Between a drone's aluminium top plate and its 1.38 kg battery pack something must stop slipping and chafing. With x across and y aft in mm, the pack's flat underside is 68 wide and runs from y = −144 to −8. Below it the plate is 40 wide at the front, 74 at two pairs of shoulders near y = −120 and −16, and 52 between y = −104 and −32, where two straps wrap its edges. Six windows, each 15 wide and 28 long, go through it under the pack. Flush M3 screws with 6.7 heads and 2 mm hexagon sockets sit at (±31, −120) and (±31, −16); they must stay reachable, yet not touch the pack. The load is 77 N in a full-throttle climb. 10,000 are needed yearly.

Grip and cushioning point to rubber, and a flat outline with four notches is quickest to cut with a steel-rule die. The pad is glued to the plate, so it stays in place when the pack is changed.

It follows the plate's outline about 1 mm inside the edge: 38 mm wide at the front, 72 at the shoulders and 50 at the waist. The straps then bend round metal and don't peel the rubber. It runs from y = −145 to −6, under the pack's whole length.

At 1.5 mm it adds little height. The pressure is low: 77 N over more than 4,700 mm² is about 0.016 MPa.

Round each screw is a notch 8 mm wide, open to the pad's nearest side edge. A 3.5 mm hole would pass the 2 mm key, but the key could then only tighten a screw, not take it out: the 6.7 mm head doesn't pass such a hole, and would push the glued rubber off the plate. The notch clears the head by 0.65 mm on each side, so with the pack off the screws come out and the pad stays on the plate. It is open because a closed 8 mm hole would leave only 1 mm of rubber at the edge. The flush heads lie 1.5 mm below the pack.

The part in FreeCAD (millimetres):

```python
"""Battery pad. Covers the top plate under the whole pack, and leaves the four flush screws free."""

import math
import FreeCAD as App
import Part
from FreeCAD import Vector

FRONT_POST = (31, -120)
REAR_POST = (31, -16)
PAD_T, PAD_NOTCH = 1.5, 8  # the notches let the screws' 6.7 mm heads out
PAD_EDGE = [(19, -145, 3), (19, -139.5, 3), (36, -126.5, 5), (36, -113.5, 5), (25, -104.5, 7), (25, -31.5, 7), (36, -22.5, 5), (36, -9.5, 5), (33, -6, 3)]


def rounded(corners):
    """A face through (x, y, radius) corners."""
    points, edges, ends = [Vector(c[0], c[1], 0) for c in corners], [], []
    for k, p in enumerate(points):
        a, b, r = (points[k - 1] - p).normalize(), (points[(k + 1) % len(points)] - p).normalize(), corners[k][2]
        half = a.getAngle(b) / 2
        ends.append((p + a * (r / math.tan(half)), p + (a + b).normalize() * (r / math.sin(half) - r), p + b * (r / math.tan(half))))
    for k, (start, middle, end) in enumerate(ends):
        edges.append(Part.LineSegment(ends[k - 1][2], start).toShape())
        edges.append(Part.Arc(start, middle, end).toShape())
    return Part.Face(Part.Wire(edges))


def both_sides(half):
    return half + [(-x, y, r) for x, y, r in reversed(half) if x]


def pairs(*points):
    return [(side * x, y) for x, y in points for side in (1, -1)]


def notch(x, y):
    """A round-ended notch from the screw at (x, y) out past the side edge."""
    r = PAD_NOTCH / 2
    outside = x + math.copysign(2 * PAD_NOTCH, x)
    sides = Part.makePolygon([Vector(x, y + r, 0), Vector(outside, y + r, 0), Vector(outside, y - r, 0), Vector(x, y - r, 0)])
    end = Part.Arc(Vector(x, y - r, 0), Vector(x - math.copysign(r, x), y, 0), Vector(x, y + r, 0)).toShape()
    return Part.Face(Part.Wire(sides.Edges + [end])).extrude(Vector(0, 0, PAD_T))


ARM_POSTS = pairs(FRONT_POST, REAR_POST)

part = rounded(both_sides(PAD_EDGE)).extrude(Vector(0, 0, PAD_T))
for x, y in ARM_POSTS:  # each notch runs from its screw out past the side edge
    part = part.cut(notch(x, y))

result = part
Part.show(result)
```
